- 30,000 a year, for a current transformer that closes round an insulated cable. The part lines the window's upper half, shuts the coil in for good and holds the core up.
- Sizes in mm from the window's centre at the split: x across, y along the cable, z up.
- Window: x ±21.3 at the split, roof z 14.2, corner radius 11, flush with the housing's end openings. Clamps press the cable up with at most 40 N at each end.
- Housing: PA6 V0, open below, with 1.1 wide ledges behind lips at x ±29.8, y ±27.1.
- Coil: underside z 15.7. Its flanges, undersides z 15.2 at x ±20.6 to ±21.7, y ±6 to ±14, are to be pressed upward without play.
- Taped core legs pass down at x ±22.35 to ±27.95, y ±10.65.
- Keep clear of the latch wall, which bends inward from x -29.6 over y ±20.5, and of hinge roots beyond x 28.5, at y ±13.6 to ±17.
- Indoors, -5 to 50 °C; winding 120 °C. Test, cable to coil: 3 kV for one minute.

The liner has to close the housing permanently, so it is injection moulded in the same PA6 V0 and welded in ultrasonically. Ridges 0.3 mm high, along both ends of the arch and on the four feet, melt into the housing's ledges.

Only 1.5 mm lies between the window's roof and the coil. A 0.8 mm wall leaves 0.7 mm free. The test puts at most 3/0.8 = 3.75 kV/mm across it, which is modest for nylon but still to be tested.

Four ribs rise beneath the flanges to sharp crests, 0.15 mm higher than the flanges' undersides. The crests crush during welding, so they take up moulding errors and still press the core upward.

The feet are 1.2 mm thick. Gaps 21.7 mm wide pass the core's legs with 0.2 mm a side. The feet stop 0.9 mm short of the latch wall so that it can bend, and are notched round the hinge roots. The window's sides lean in by 0.5° to release from the mould.

The model, in CadQuery:

```python
"""Upper liner."""

from math import radians, sqrt, tan
import cadquery as cq

DRAFT, LOW_DRAFT = 1, 0.5
SLOPE, LOW_SLOPE = tan(radians(DRAFT)), tan(radians(LOW_DRAFT))
PLAY = 0.2
WINDOW_X = 21.3
ARCH_H, ARCH_R = 14.2, 11
LINER_T, FOOT_T, LIP = 0.8, 1.2, 0.7  # the liners lie in rebates behind a lip
WELD_H, WELD_ANGLE, WELD_X, EAR_X = 0.3, 40, 20, 24.4  # ridges on the liners, drawn into the ledges that they melt into
UPPER_X, UPPER_Y, UPPER_H = 30.5, 27.8, 54.5
WALL = 1.8
CORNER = 5.6
RIB_T = 1
PANEL_W = 41
HINGE_X = 30.9
KNUCKLE_R = 2.4
KNUCKLE_Y = 13.4
LUG_W = 3.4
LUG_Y = KNUCKLE_Y + PLAY
CORE_X = 22.5
CORE_W = 21
YOKE_Z = 30
COIL_L = 41
FILM_T = 0.15
BORE_W = CORE_W + 2 * (FILM_T + PLAY)
FLANGE_T = 1.3
FLANGE_H = 14.8
CRUSH = 0.15


def window_outline(grow=0):
    """The window's upper half, seen along y."""
    x, top = WINDOW_X + grow, ARCH_H + grow
    lean = top * LOW_SLOPE
    corners = [(-x, 0), (x, 0), (x - lean, top), (lean - x, top), (-x, 0)]
    return cq.Sketch().polygon(corners).vertices(">Y").fillet(ARCH_R + grow)


def window(grow=0):
    """One half of the window, right through along y."""
    return cq.Workplane("XZ").placeSketch(window_outline(grow)).extrude(UPPER_Y + 1, both=True)


def upper_prism(inset):
    """The upper housing's drafted octagon, inset from its outside."""
    plan = (
        cq.Sketch()
        .rect(2 * (UPPER_X - inset), 2 * (UPPER_Y - inset))
        .vertices()
        .chamfer(CORNER - inset * (2 - sqrt(2)))
    )
    return cq.Workplane("XY").placeSketch(plan).extrude(UPPER_H, taper=DRAFT)


def weld_ridges(y, foot_z):
    """A liner's energy directors, as moulded: along both edges of its bow, and on its four feet"""
    base = WELD_H * tan(radians(WELD_ANGLE))
    root, crest = window_outline(LINER_T), window_outline(LINER_T + WELD_H)
    bow = (
        cq.Workplane("XZ", origin=(0, -y, 0))
        .placeSketch(
            root.moved(cq.Location(cq.Vector(0, 0, -base))),
            crest,
            root.moved(cq.Location(cq.Vector(0, 0, base))),
        )
        .loft(ruled=True)
        .cut(window(LINER_T / 2))
        .intersect(cq.Workplane("XY").box(2 * WELD_X, 2 * UPPER_Y, 2 * UPPER_H))
    )
    feet = (
        cq.Workplane("YZ", origin=(CORE_X, -y - PLAY, foot_z))
        .polyline([(-base, 0), (base, 0), (0, WELD_H)])
        .close()
        .extrude(EAR_X - PLAY - CORE_X)
        .mirror("YZ", union=True)
    )
    return bow.union(feet).mirror("XZ", union=True)


def upper_liner_blank(play=0):
    return (
        window(LINER_T)
        .union(cq.Workplane("XY").box(2 * UPPER_X, 2 * UPPER_Y, FOOT_T, centered=(True, True, False)))
        .intersect(upper_prism(LIP + play))
    )


back, flange_z, rib = WINDOW_X + LINER_T, YOKE_Z - FLANGE_H, LINER_T / 2

# crush ribs under the bobbin's flanges press the core onto its seats
crush_ribs = (
    cq.Workplane("YZ", origin=(COIL_L / 2 - RIB_T, CORE_W / 2, 0))
    .polyline([
        (-rib - PLAY, FOOT_T), (rib + PLAY, FOOT_T), (rib, flange_z - LINER_T),
        (0, flange_z + CRUSH), (-rib, flange_z - LINER_T),
    ])
    .close()
    .extrude(RIB_T + FLANGE_T)
    .mirror("XZ", union=True)
    .mirror("YZ", union=True)
)

# the core's legs pass through the feet
legs = cq.Workplane("XY").rarray(back + UPPER_X, 1, 2, 1).rect(UPPER_X - back, BORE_W).extrude(FOOT_T)
# room for the latch's wall to bend
latch_room = cq.Workplane("XY").center(-UPPER_X, 0).rect(2 * WALL, PANEL_W).extrude(FOOT_T)
# notches for the lugs
lug_notches = (
    cq.Workplane("XY", origin=(HINGE_X - PLAY, 0, 0))
    .rarray(1, 2 * LUG_Y + LUG_W, 1, 2)
    .rect(2 * KNUCKLE_R, LUG_W + 2 * PLAY)
    .extrude(FOOT_T)
)

liner = (
    upper_liner_blank(PLAY)
    .union(weld_ridges(UPPER_Y - (WALL + LIP + PLAY) / 2 - ARCH_H * SLOPE, FOOT_T))
    .union(crush_ribs)
    .cut(window())
    .cut(legs)
    .cut(latch_room)
    .cut(lug_notches)
)

result = liner
```
